Job: join a gripper's fingertip to the two links that carry it. One piece lies on each side of the finger, and the pair forms the moving bar of a parallelogram.

Measure from the outer link's pin. The inner link's pin is at (18, −18). The fingertip has two pins at (28.4, −17) and (37.4, −17). All are 4 mm ISO 2338 pins, 26 mm long. The links turn on theirs, so those pins must be held fast here. The links are 20 mm thick and need side play; the fingertip is 20.6 mm thick and sits between the pair. No pin may stand proud of the outside. The pad presses on the work at (72, −26), with up to 63 N along Y, shared by the pair. Make provision for 6,000 a year. Indoor, dry, handled by users.

Four parallel pins and no load out of plane call for a flat plate, laser-cut from 7075-T6 and anodised black.

At 3 mm, a pair round the 20.6 mm fingertip measures 26.6 mm over its outsides, so the 26 mm pins end 0.3 mm below each face. The links keep 0.3 mm of play on each side.

The outline is a 10 mm wide bar from the outer pin to the inner pin and on to the last fingertip pin, with round ends and an eased inner corner. Bending is greatest at the inner pin: 63 N × 54 mm, halved between two plates, is 1,700 N mm. With a 4 mm hole in the 10 mm width, the modulus is 3 × (10³ − 4³) / 60 = 47 mm³, less 1 mm³ for the broken edges, which gives about 37 MPa.

All four holes are reamed to 3.98 mm. The pins are pressed in and need no clips.

The laser leaves the outline's edges sharp, and users handle them. They are broken by 0.3 mm all round, by tumbling, before the plate is anodised.

The model, in build123d:

```python
"""Finger plate. The origin is on the gripper's centre line, at the tool flange's face, so the outer link's pin lies at (127.6, 62); z = 0 is one face of the plate."""

import math
from types import SimpleNamespace as Sizes
from build123d import *

CRANK_PIVOT, LINK_PIVOT, LINK_LENGTH, LINK_ANGLE = (62, 30), (80, 12), 73, 26
TIP_PINS = ((156, 45), (165, 45))
CHEEK_T = 3
EYE = 5
PIN_TIGHT = 3.98
EDGE_BREAK = 0.3  # by tumbling, as users handle the laser-cut outline


def sin(a):
    return math.sin(math.radians(a))


def cos(a):
    return math.cos(math.radians(a))


def polar(r, a, z=0):
    return Vector(r * cos(a), r * sin(a), z)


def broken(points):
    """A profile (r, z) whose corners (r, z, chamfer) are broken."""
    out = []
    for before, p, after in zip([points[-1], *points], points, [*points[1:], points[0]]):
        ends = [[a + (b - a) * p[2] / math.dist(p[:2], q[:2]) for a, b in zip(p[:2], q)] for q in (before, after)] if len(p) > 2 else [p]
        out += map(tuple, ends)
    return out


def section(points, place=Location()):
    """The half section of a round piece, for revolving about the place's Z axis."""
    with BuildSketch(Plane(place * Plane.XZ.location)) as sketch:
        Polygon(*broken(points), align=None)
    return sketch.sketch


def hole(at, along, d, depth, through=True, ream=False, sink=0, bore=None):
    """A drilled hole; sink: a countersink's diameter; bore: a counterbore's (diameter, depth)."""
    return Sizes(at=Vector(at), along=Vector(along), d=d, depth=depth, through=through, ream=ream, sink=sink, bore=bore, tap=0)


def drill(holes):
    """Cuts the holes into the piece that is being built."""
    for h in holes:
        r, end = h.d / 2, h.depth
        mouth = [(h.bore[0] / 2, 0), (h.bore[0] / 2, h.bore[1]), (r, h.bore[1])] if h.bore else [(h.sink / 2, -0.2), (h.sink / 2, 0), (r, h.sink / 2 - r)] if h.sink else [(r, -0.2)]
        floor = [(r, end)]
        if h.tap and not h.through:
            r, end = r - h.tap / 2, end + 2 * h.tap
            floor += [(r, h.depth), (r, end)]
        if h.ream and not h.through:
            r, end = r - 0.1, end + 0.6
            floor += [(r, h.depth), (r, end)]
        point = 0 if h.through else r / math.tan(math.radians(59))
        revolve(section([(0, mouth[0][1]), *mouth, *floor, (0, end + point)], Plane(h.at, z_dir=h.along).location), Axis(h.at, h.along), mode=Mode.SUBTRACT)


UP = Vector(0, 0, 1)
DOWN = Vector(0, 0, -1)
OUTER_PIN, INNER_PIN = (Vector(p) + polar(LINK_LENGTH, LINK_ANGLE) for p in (CRANK_PIVOT, LINK_PIVOT))


def bar_outline(*spots):
    """A bar with round ends through the spots."""
    with BuildSketch() as sketch:
        for a, b in zip(spots, spots[1:]):
            SlotCenterPoint((Vector(a) + Vector(b)) / 2, b, 2 * EYE)
        offset(amount=4)
        offset(amount=-4)
    return sketch.sketch


def pin_holes(spots, top, depth, d=PIN_TIGHT):
    return [hole(Vector(p) + UP * top, DOWN, d, depth, ream=True) for p in spots]


def finger_plate_holes():
    return pin_holes([OUTER_PIN, INNER_PIN, *TIP_PINS], CHEEK_T, CHEEK_T)


with BuildPart() as part:
    extrude(bar_outline(OUTER_PIN, INNER_PIN, TIP_PINS[1]), CHEEK_T, UP)
    levels = part.edges().group_by(Axis.Z)
    chamfer([*levels[0], *levels[-1]], EDGE_BREAK)
    drill(finger_plate_holes())

result = part.part
```
